Inside a caulking gun a return coil pulls a steel plate back along the push rod. Something must tie the coil's first turn to the plate.

Datum: the rod's axis and the plate's front face.
- Plate: 3.5 mm thick, its side edges 11 mm from the axis.
- Coil: 1.4 mm wire, 12.4 mm mean diameter. The first turn lies on the plate's rear face, then climbs away over a third of a turn on the left.
- Pull: up to about 36 N, along the rod.
- Rod: 8 mm. It goes in last, and the plate tilts 2.3° on it.
- A loose tube, 10.5 mm outside and 8.5 mm inside, stops the assembly from behind; it must land here, square.
- Free space ahead of the plate: 13.5 mm, less a stroke of 8.9 mm.
- Fitted from the right by hand; 100,000 a year.

A U of strip can slide over the plate's edge and the wire together, with no welding or screw. I fold it from 1 mm C45, 14 mm wide, and zinc plate it. The inside gap is 4.95 mm: plate, wire and 0.05 mm of play.

The front leaf has a closed 9 mm hole. Once the rod runs through it, the clip cannot slide off. The hole is 1 mm over the rod, so the clip never grips when the plate tilts.

The rear leaf is forked, 9 mm between its prongs, and ends 2 mm beyond the axis, just before the wire climbs away. Its flat back gives the stop tube a landing.

Only 1 mm stands ahead of the plate, so the stroke stays free. The leaves' corners are rounded, the front ones to 4.5 mm.

The part in OpenSCAD (millimetres):

```openscad
// Coil clip. A U round the plate's edge, with z = 0 on the plate's front: one leaf has the rod's hole, the other is forked for the coil.

$fn = 96;

PLATE_T = 3.5;
PLATE_W = 22;
COIL_WIRE = 1.4;
CLIP_T = 1;
CLIP_H = 14;
CLIP_BORE = 9;
CLIP_LEAF = 7;
CLIP_FORK = 2;
CLIP_BEND_R = 1.5;
CLIP_CORNER_R = 4.5;
CLIP_GAP = PLATE_T + COIL_WIRE + 0.05;
CLIP_BACK = PLATE_W / 2 + CLIP_BEND_R;

outer_r = CLIP_BEND_R + CLIP_T;
plan_end = CLIP_BACK + 3 * CLIP_T; // beyond the back, so that its corners stay square
eps = 0.01;

// Side view of a block from x = start to the back, with both bends at radius r.
module bend(r, start) {
    hull() {
        for (z = [CLIP_BEND_R, CLIP_GAP - CLIP_BEND_R])
            translate([CLIP_BACK - CLIP_BEND_R, z])
                circle(r = r);
        translate([start, CLIP_BEND_R - r])
            square([1, CLIP_GAP - 2 * CLIP_BEND_R + 2 * r]);
    }
}

module u_profile() {
    difference() {
        bend(outer_r, -CLIP_LEAF - 1);
        bend(CLIP_BEND_R, -CLIP_LEAF - 2);
    }
}

// Plan of the leaf with the rod's hole.
module leaf() {
    difference() {
        hull() {
            for (side = [-1, 1])
                translate([CLIP_CORNER_R - CLIP_LEAF, side * (CLIP_H / 2 - CLIP_CORNER_R)])
                    circle(r = CLIP_CORNER_R);
            translate([0, -CLIP_H / 2])
                square([plan_end, CLIP_H]);
        }
        circle(d = CLIP_BORE);
    }
}

// Plan of the forked leaf, with the ends of the fork rounded.
module fork() {
    offset(r = CLIP_T) offset(delta = -CLIP_T)
        difference() {
            translate([-CLIP_FORK, -CLIP_H / 2])
                square([CLIP_FORK + plan_end, CLIP_H]);
            circle(d = CLIP_BORE);
            translate([-CLIP_BORE, -CLIP_BORE / 2])
                square([CLIP_BORE, CLIP_BORE]);
        }
}

module clip() {
    intersection() {
        rotate([90, 0, 0])
            linear_extrude(height = CLIP_H + 2, center = true)
                u_profile();
        union() {
            translate([0, 0, -CLIP_T - 1])
                linear_extrude(height = CLIP_T + 1 + CLIP_GAP / 2 + eps)
                    leaf();
            translate([0, 0, CLIP_GAP / 2])
                linear_extrude(height = CLIP_GAP / 2 + CLIP_T + 1)
                    fork();
        }
    }
}

clip();
```
